We need the front shell of an egg-shaped toy robot, 60,000 a year. Datum: nib of its marker on the paper; front is -y, z up.

- Styling, half width and front y: 54.9 and -52.7 at z = 20; 51.9 and -50.2 at z = 50; 44 and -40 at z = 70; closing at z = 86.7. Two small horns at x = ±31, z = 82.
- Base: rim at z = 12, with a chin rising to z = 31.4 in the middle. Two seats at (±32, -36, 11.1) take 2.6 mm screws from below.
- Rear shell: laps over our edge, 0.45 mm clear of the styling surface; its arch from y = -7.4, its crown plate (x to ±22) from y = -22, over a microphone. Its bosses end at (±40.5, -2, 66), for 2.2 mm screws from below.
- Visor: enters from the front, x to ±37, z 37 to 77. Its edge tapers toward (0, 12, 46).
- Light mask behind it: 2.2 mm screws at (±37, -30, 45).
- Fenders cover the flanks behind y = -34, rising to z = 54 at y = -10.

The toy is dropped from 850 mm.

This is a show surface that takes knocks, so it is moulded in ABS with a 2 mm wall. The mould opens forward, and the visor's window widens that way too. The visor is therefore pulled back into a taper and centres itself, with no clips on show. A bezel raised 0.35 mm frames it; it runs on under the crown plate, where 0.1 mm of clearance is left. Slides must free what lies across the mould's pull: the grooves on the flanks, the backs and the hollows of the horns, the lugs' pockets, and the upright holes in lugs and ears.

The shell ends at y = -5.6, so the arch hides its edge. On top it is cut out 2.8 mm behind the crown plate's edge, which leaves the microphone free.

Four points hold it. Two lugs end in 5.2 mm spigots on the base's seats. Two ears, 1.5 mm thick, reach back under the arch, and screws pull them up against its bosses. Face and rear shell then handle as one dome before they meet the base.

Two inner bosses carry the light mask. The cheek lines are grooves 0.6 mm wide and 0.3 deep, which leave 1.7 mm of wall.

Solid lugs, 5.6 mm wide, would show as sink marks through 2 mm of ABS. Each therefore has a pocket from below, 3 mm wide and up to z = 17.8, between its spigot and the wall; 1.4 mm is left on either side of it and 1.3 above. The pocket is upright, so that the screw hole's slide frees it too, but the wall leans outward by 10° there: it is 1.5 mm thick at the rim and 2.5 at the pocket's top, a quarter either side of 2. The light mask's bosses would sink as well with holes 6 mm deep, which leave them solid for nearly 4 mm next to the wall. Their holes go 9 mm deep, down to 2 mm of wall. Solid horns, 6.2 mm across and 7 mm deep with the wall, would sink themselves. Each has a 3 mm hole from inside, 5 mm deep along its axis, which leaves 2 mm at the tip; a slide in the mould's core frees it.

CAD program (CadQuery, mm):

```python
"""Face."""

import math
import cadquery as cq

WALL, GAP, LINE_DEPTH, LINE_WIDTH = 2, 0.1, 0.3, 0.6
SEAM_Z = 12
BIG_PILOT = 2.1
BIG_BOSS = 5.2
SMALL_PILOT, SMALL_CLEAR, SMALL_BOSS = 1.75, 2.4, 4.6  # for 2.2 mm thread-forming screws
BODY_ROWS = [(3, 50, -44, 68, 2.4, 3.3, -3), (6.5, 53.3, -49, 72, 2.4, 3.55, -2.5), (10.5, 54.5, -51, 74, 2.4, 3.7, -2.3), (20, 54.9, -52.7, 73.75, 2.41, 3.7, -2.9),
             (30, 54.6, -53.4, 73.45, 2.45, 3.7, -2.85), (40, 53.6, -52.7, 73.05, 2.52, 3.7, -2.15), (50, 51.9, -50.2, 71.8, 2.6, 3.68, -0.95), (60, 49, -46, 67, 2.65, 3.5, 1),
             (70, 44, -40, 57, 2.6, 3.4, 3.8), (78, 36.5, -32, 43, 2.35, 3.3, 5.5), (83, 26.5, -23, 30, 2.1, 3, 5),
             (85.7, 15, -13.5, 16, 2, 2.6, 3), (86.7, 4, -4, 4, 2, 2, 0.5)]


def blend(rows, steps, count):
    """count rows at even steps, on smooth curves that pass through the given rows and never overshoot them."""
    rates = [[(v - u) / h for u, v in zip(a, b)] for a, b, h in zip(rows, rows[1:], steps)]
    slopes = [rates[0], *([2 * p * q / (p + q) if p * q > 0 else 0 for p, q in zip(a, b)] for a, b in zip(rates, rates[1:])), rates[-1]]
    out = []
    for i in range(count):
        s, k = i * sum(steps) / (count - 1), 0
        while k < len(steps) - 1 and s > steps[k]:
            s, k = s - steps[k], k + 1
        t, h = s / steps[k], steps[k]
        out.append([(1 + 2 * t) * (1 - t) ** 2 * a + t * (1 - t) ** 2 * h * p + t * t * (3 - 2 * t) * b + t * t * (t - 1) * h * q
                    for a, b, p, q in zip(rows[k], rows[k + 1], slopes[k], slopes[k + 1])])
    return out


def body_rows(count):
    return blend(BODY_ROWS, [math.dist(a[:3], b[:3]) ** 0.7 for a, b in zip(BODY_ROWS, BODY_ROWS[1:])], count)


def body_grid(levels=25, around=32):
    grid = []
    for z, half, front, rear, full_front, full_rear, swell in body_rows(levels):
        ring = []
        for k in range(around):
            c, s = math.cos(2 * math.pi * k / around), math.sin(2 * math.pi * k / around)
            n, depth = (full_rear, rear) if s > 0 else (full_front, -front)
            r = (abs(c) ** n + abs(s) ** n) ** (-1 / n)
            wide = half + swell * math.sin(min(2.5 * math.asin(max(s, 0)), math.pi / 2)) ** 2
            ring.append(cq.Vector(wide * r * c, depth * r * s, z))
        grid.append(ring)
    return grid


def inset_grid(grid, inset):
    """Each point moved inward along the surface's normal; the first and last sections stay flat."""
    out, n = [], len(grid[0])
    for i, ring in enumerate(grid):
        moved = []
        for k, p in enumerate(ring):
            along = ring[(k + 1) % n] - ring[k - 1]
            across = grid[min(i + 1, len(grid) - 1)][k] - grid[max(i - 1, 0)][k]
            moved.append(p - along.cross(across).normalized() * inset)
        if i in (0, len(grid) - 1):
            level = sum(p.z for p in moved) / n
            moved = [cq.Vector(p.x, p.y, level) for p in moved]
        out.append(moved)
    return out


def body(inset=0.0):
    """The egg of the body, or the room that lies inset under its skin."""
    wires = []
    for ring in inset_grid(body_grid(), inset):
        half = len(ring) // 2
        ways = [(ring[1] - ring[-1]) * 0.5, (ring[half + 1] - ring[half - 1]) * 0.5]
        wires.append(cq.Wire.assembleEdges([cq.Edge.makeSpline(points, tangents=way, parameters=list(range(half + 1)), scale=False)
                                            for points, way in ((ring[:half + 1], ways), (ring[half:] + ring[:1], ways[::-1]))]))
    return cq.Solid.makeLoft(wires)


CHIN_SEAM = [(0, 31.4), (7.5, 30), (13.5, 25.6), (17.7, 19.5), (20.7, 14), (24, SEAM_Z)]
FACE_SCREW = (32, -36, 0)
SPIGOT_Z = 11.1
FACE_BACK_Y = -5.6
TIE_SCREW, TIE_EAR = (40.5, -2, 66), (6.2, 1.5)  # two ears of the face are screwed up to the arch: the screw's place; the ear's width and thickness
SIDE_OPENING = [(-30.5, 0), (-29.5, 28), (-22.5, 42.5), (-10, 50.5), (5, 52), (22, 48), (35.5, 39), (43.5, 24), (46, 10), (46.5, 0)]
VISOR_EDGE = [(0, -39, 70.7), (3.5, -38.2, 71.6), (9.6, -35, 74.6), (16.5, -31, 76.9), (23, -27.5, 77.4), (29.5, -25.5, 75.8), (35.3, -27.5, 70.5), (37.3, -33.5, 62.5),
              (34.8, -40.8, 53.2), (30, -46, 46.9), (23.7, -49, 42), (15.5, -51.2, 39), (7.5, -52.3, 37.6), (0, -52.6, 37.2)]
VISOR_APEX = (0, 12, 46)
BEZEL_TOP = [(19, 88), (25, 82.3), (32.5, 77.5), (37.7, 71.7), (40.5, 65.8), (41.8, 60)]
BEZEL_NOTCH = [(39.8, 60.9), (38.4, 55.2), (35.1, 49.4)]
BEZEL_FOOT, BEZEL_RISE = [(36.6, 47.6), (30.6, 41.2), (21.6, 36.3), (9, 33.5), (0, 33)], 0.35
CHEEK_LINE = [(25.2, 11), (25.1, 20.5), (26.9, 27), (31.7, 32), (38.4, 37.7), (44, 44), (45.3, 46.3)]  # x, z
CHEEK_FLANK = [(-33.8, 45.6), (-28.1, 51), (-22.5, 58), (-18.9, 65), (-15.5, 70.5), (-12, 74.3), (-8.5, 76.3)]  # the same line further up: y, z
HORN_TIP, HORN_WAY, HORN_R = (31.4, -11.6, 82), (0.6, 0, 0.8), 3.1
MASK_Y = -30
MASK_SCREW = (37, 45)
CROWN = [(0, -22), (8, -20.7), (15.7, -16.3), (19.8, -12), (22, -6.5)]


def mirrored(half):
    """A half outline from the centre line, continued on the other side."""
    return [(-p[0], *p[1:]) for p in half[:0:-1]] + list(half)


def outline(plane, *runs):
    """A closed wire of smooth runs of points, with straight lines from one run to the next."""
    plane = plane.moveTo(*runs[0][0])
    for k, run in enumerate(runs):
        if k > 0:
            plane = plane.lineTo(*run[0])
        plane = plane.spline(run[1:], includeCurrent=True) if len(run) > 2 else plane.lineTo(*run[1])
    return plane.close()


def beside(points, offset):
    """The line that runs beside these points, to their left."""
    out = []
    for k, p in enumerate(points):
        a, b = points[max(k - 1, 0)], points[min(k + 1, len(points) - 1)]
        out.append((p[0] - offset * (b[1] - a[1]) / math.dist(a, b), p[1] + offset * (b[0] - a[0]) / math.dist(a, b)))
    return out


def ribbon(plane, points, width=LINE_WIDTH):
    return outline(plane, beside(points, width / 2), beside(points, -width / 2)[::-1])


def grown(points, by):
    """A polygon, drawn anticlockwise, with every side moved outward."""
    out = []
    for a, p, b in zip(points[-1:] + points[:-1], points, points[1:] + points[:1]):
        n, m = (cq.Vector(v[1] - u[1], u[0] - v[0], 0).normalized() for u, v in ((a, p), (p, b)))
        step = (n + m) * (by / (1 + n.dot(m)))
        out.append((p[0] + step.x, p[1] + step.y))
    return out


def ruled(*rings):
    return cq.Solid.makeLoft([cq.Wire.makePolygon([cq.Vector(*p) for p in ring], close=True) for ring in rings], True)


def brick(x, y, z):
    return cq.Solid.makeBox(x[1] - x[0], y[1] - y[0], z[1] - z[0], cq.Vector(x[0], y[0], z[0]))


def post(tip, way, d, length, draft=0.7):
    """A round boss or hole that is d across at its tip and widens by its draft over its length."""
    tip, way = cq.Vector(tip), cq.Vector(way)
    if draft:
        return cq.Solid.makeCone(d / 2, d / 2 + length * math.tan(math.radians(draft)), length, tip, way)
    return cq.Solid.makeCylinder(d / 2, length, tip, way)


def pilot(mouth, way, d, depth):
    """A cored hole for a thread-forming screw, d across at half its depth."""
    return post(cq.Vector(mouth) + cq.Vector(way) * depth, cq.Vector(way) * -1, d - depth / 100, depth + 1, 0.6)


def both_sides(*shapes):
    return cq.Compound.makeCompound([*shapes, *(shape.mirror("YZ") for shape in shapes)])


UP = (0, 0, 1)
DOWN = (0, 0, -1)
FORWARD = (0, -1, 0)


def chin(lift=0.0):
    line = beside(mirrored(CHIN_SEAM), lift)
    return outline(cq.Workplane("XZ", origin=(0, -38, 0)),
                   [(line[0][0] - 2, SEAM_Z - 0.7), *line[1:-1], (line[-1][0] + 2, SEAM_Z - 0.7)], [(27, 9), (-27, 9)]).extrude(52)


def side_opening():
    return cq.Workplane("YZ", origin=(-100, 0, 0)).polyline(SIDE_OPENING).close().extrude(200)


def visor_seat():
    """The tapering window in which the visor lies."""
    apex, half = cq.Vector(VISOR_APEX), []
    for point in VISOR_EDGE:
        ray = cq.Vector(point) - apex
        half.append((ray.x / -ray.y * 50, ray.z / -ray.y * 50))
    ring = half + [(-x, z) for x, z in half[-2:0:-1]]
    return cq.Solid.makeLoft([cq.Wire.assembleEdges([cq.Edge.makeSpline([apex + cq.Vector(x, -50, z) * k for x, z in ring], periodic=True)])
                              for k in (0.45, 1.5)], True)


def crown(inset=0.0):
    return outline(cq.Workplane("XY", origin=(0, 0, 78)), beside(mirrored(CROWN), inset), [(21 - inset, 0), (inset - 21, 0)]).extrude(17)


def horn():
    r = HORN_R
    plane = cq.Plane(origin=HORN_TIP, xDir=(HORN_WAY[2], 0, -HORN_WAY[0]), normal=FORWARD)
    return (cq.Workplane(plane).moveTo(0, r).threePointArc((r * 0.6, r * 0.8), (r, 0))
            .lineTo(r + 0.3, -5).lineTo(0, -5).close().revolve(360, (0, 0, 0), (0, 1, 0)).val())


def tie_ear():
    """A thin shelf on the face's left wall, which reaches back under the arch."""
    (x, y, z), (width, thick) = TIE_SCREW, TIE_EAR
    corners = [(x - width / 2, z - thick), (50, z - thick), (50, z), (x - width / 2, z)]
    return ruled(*([(u, at, v) for u, v in grown(corners, (y - at) * math.tan(math.radians(0.55)))] for at in (y + width / 2, -34)))


def other(run):
    return [(-x, z) for x, z in run[::-1]]


bezel = outline(cq.Workplane("XZ", origin=(0, FACE_BACK_Y, 0)),
                BEZEL_TOP, BEZEL_NOTCH, BEZEL_FOOT[:-1] + other(BEZEL_FOOT), other(BEZEL_NOTCH), other(BEZEL_TOP)).extrude(70 + FACE_BACK_Y)
part = (
    cq.Workplane(obj=body())
    .intersect(brick((-70, 70), (-70, FACE_BACK_Y), (SEAM_Z + GAP, 95)))
    .union(bezel.intersect(body(-BEZEL_RISE)))
)
groove_floor = body(LINE_DEPTH)
for line in (ribbon(cq.Workplane("XZ", origin=(0, -25, 0)), CHEEK_LINE).extrude(45),
             ribbon(cq.Workplane("YZ", origin=(34, 0, 0)), CHEEK_FLANK).extrude(26)):
    part = part.cut(both_sides(line.cut(groove_floor).val()))
part = part.union(both_sides(horn()))

# the room inside leaves two lugs for the base's screws, two bosses for the light mask and the roots of the ears
x, y, _ = FACE_SCREW
lug = ruled(*([(x - half, at, SEAM_Z - 1), (x + half, at, SEAM_Z - 1), (x + half, at, top), (x - half, at, top)]
              for at, half, top in ((y + 2.8, 2.8, 19), (-55, 3.1, 19.3))))
mask_mouth = (MASK_SCREW[0], MASK_Y, MASK_SCREW[1])
room = cq.Workplane(obj=body(WALL)).cut(both_sides(lug, post(mask_mouth, FORWARD, SMALL_BOSS, 18, 1.5), tie_ear()))
ear = cq.Workplane(obj=tie_ear()).intersect(body(WALL - 0.6)).intersect(brick((0, 70), (FACE_BACK_Y - 0.5, 10), (0, 95)))
part = (
    part.cut(room)
    .union(both_sides(ear.val()))
    .cut(visor_seat())
    .cut(chin(GAP))
    .cut(side_opening())
    .cut(crown(2.8))
    .union(both_sides(post((x, y, SPIGOT_Z), UP, BIG_BOSS, 2.5)))
)

# against sink marks: a pocket in each lug, upright for its slide, a hollow in each horn, and deep holes in the light mask's bosses
plan = [(x - 1.5, y - 7.9), (x + 1.5, y - 6.2), (x + 1.5, y - 3), (x - 1.5, y - 3)]
pocket = ruled([(u, v, 17.8) for u, v in plan], [(u, v, SEAM_Z - 1) for u, v in grown(plan, 0.06)])
hollow = post(cq.Vector(HORN_TIP) + cq.Vector(HORN_WAY), cq.Vector(HORN_WAY) * -1, 3, 7)
part = part.cut(both_sides(pocket, hollow, pilot((x, y, SPIGOT_Z), UP, BIG_PILOT, 7), pilot(mask_mouth, FORWARD, SMALL_PILOT - 0.03, 9),
                           post(cq.Vector(TIE_SCREW) + cq.Vector(UP), DOWN, SMALL_CLEAR, 4, 0)))

result = part
```
